Between a carbon propeller's hub and its screw heads goes this plate, which protects the hub when the screws are tightened.
- Hub: 38 mm across, 10 mm thick, flat on top, with a 10.1 mm bore and 4.2 mm screw holes.
- Four M4 button-head screws on a 23 mm circle, with heads 7.6 mm across.
- The joint passes 6.3 N m from motor to propeller by friction, and one propeller pulls with about 130 N.
- It spins at up to 3,000 rpm, so it must be symmetrical about the axis.
- Outdoors in rain, next to carbon.
- 480 a year.

To pass 6.3 N m by friction at the 11.5 mm screw radius takes 550 N. With a friction coefficient of 0.2 the joint must be pressed together with 2.75 kN. Where the propeller pulls away from its motor, its 130 N comes on top, so the four screws must clamp with about 2.9 kN. Their heads alone would press on roughly 126 mm² of carbon, at 23 MPa. A 34 mm disc spreads this over about 770 mm², or 3.8 MPa if it bears evenly.

The disc reaches 1.7 mm beyond the screw heads and stays 2 mm inside the hub's edge. It has a 10 mm centre hole and four 4.5 mm screw holes.

It is laser cut from 2 mm 6061 sheet, tumbled to remove the burr, and anodised because bare aluminium corrodes against wet carbon. The profile is the same in all four quarters, so it adds no imbalance by shape.

CAD program (CadQuery, mm):

```python
"""Propeller plate."""

import cadquery as cq

SHEET = 2
CLEAR = {3: 3.4, 4: 4.5, 5: 5.5, 6: 6.6}
PROP_PILOT = 10
PROP_PCD = 23
PROP_PLATE_D = 34

result = (
    cq.Workplane("XY")
    .circle(PROP_PLATE_D / 2)
    .circle(PROP_PILOT / 2)
    .polarArray(PROP_PCD / 2, 45, 360, 4)
    .circle(CLEAR[4] / 2)
    .extrude(SHEET)
)
```
